- Soft layer between a lithium polymer pack and the painted metal wall that it is strapped to, in a walking robot that sometimes falls.
- Datum: the middle of the pack's back, which is 76 mm wide and 48 mm high. The pack weighs 135 g.
- Strap slots in the wall begin right at the pack's upper and lower edges, 30 mm to each side, and must stay free.
- Below the pack the wall has a cable window. Its plastic edging stands 0.6 mm proud and reaches 1.5 mm up behind the pack's lower edge, over the middle 40 mm.
- Two straps press the pack to the wall.
- 1,000 a year.

The pack's soft skin must not rub on metal or rest on the edging. A die-cut piece of self-adhesive foam, 1 mm thick, does both jobs: it spreads the straps' pull over the whole back and holds the pack 0.4 mm clear of the edging, as long as it isn't squeezed further.

It is 78 mm wide, 1 mm more than the pack on each side, so a slightly crooked pack still lies on foam. Its height is exactly the pack's 48 mm, because the strap slots begin there.

A notch in the lower edge, 1.5 mm deep and 36 mm wide at its top, makes room for the edging. Its slanted ends follow the edging's round corners. The notch also shows the assembler which way up the pad goes.

The model, in OpenSCAD:

```openscad
// Battery pad.

$fn = 96;

WINDOW_W = 40;
EDGING_LIP = 1.5;
BATTERY_W = 76;
BATTERY_H = 48;
FOAM_T = 1;

// the pad covers the pack's whole back, and its notch meets the window's edging
FOAM_X = BATTERY_W / 2 + 1;
FOAM_Y = BATTERY_H / 2;
FOAM_R = 1;

eps = 0.01;

module notch() {
    top = WINDOW_W / 2 - 2;
    bottom = WINDOW_W / 2 + 1;
    polygon([
        [top, EDGING_LIP - FOAM_Y],
        [-top, EDGING_LIP - FOAM_Y],
        [-bottom, -FOAM_Y],
        [-bottom, -FOAM_Y - eps],
        [bottom, -FOAM_Y - eps],
        [bottom, -FOAM_Y]
    ]);
}

module pad() {
    linear_extrude(FOAM_T)
        difference() {
            offset(r = FOAM_R)
                square([2 * (FOAM_X - FOAM_R), 2 * (FOAM_Y - FOAM_R)], center = true);
            notch();
        }
}

pad();
```
